Laboratories need a flat base for a 100 nm nickel film of up to 1.6 ohms per square, which they use as an electrode or heat to study nickel contacts on the semiconductor of ordinary microchips. Taking the centre of its underside as the origin, the base lies in square pockets 10.2 to 10.5 mm wide, whose gauge accepts sides of 9.90 to 10.00 mm, under a cover at z = 0.6 mm; in one cell it rests on ledges that begin at x = ±4 mm, while a bar along x = 0 presses down across its full width with 5 N. It may take no more than a tenth of the current, must bear 120 °C, acetone and vacuum of 1e-8 mbar, and is needed 5,000 times a year.

The contact studies call for silicon itself, so the base is single-crystal silicon with a (100) face. I choose boron-doped stock of 1 to 20 ohm cm: at its thickest, 0.525 mm, its lowest sheet resistance is 0.01 / 0.000525 = 19 ohms per square, so it takes at most 1.6 / 20.6 = 8% of the current.

The thickness must suit both the bar and the cover. I choose 0.5 mm, held within 0.025 mm. At its thinnest, 5 N over the 8 mm gap gives 3 × 5 × 8 / (2 × 9.95 × 0.475²) = 27 MPa. With a toughness of 0.9 MPa√m, a sawn edge with 0.05 mm flakes should bear about 0.9 / (1.12 × √(π × 0.00005)) = 64 MPa. At its thickest, there is 0.075 mm left under the cover.

The outline is a plain 10 mm square, with 10.00 mm as the upper limit. A diamond blade saws it from a bought wafer that already has its final thickness, so the faces need no machining. Straight through cuts leave square edges for the pocket, and the flat etched back sits on the ledges.

The model, in CadQuery:

```python
"""Chip. Boron-doped (100) silicon, 1 to 20 ohm cm, with square diced edges; the etched back lies on z = 0."""

import cadquery as cq

SIDE = 10  # back and edges fit holders for the customary 10 mm square substrate
THICKNESS = 0.5

result = cq.Workplane("XY").rect(SIDE, SIDE).extrude(THICKNESS)
```
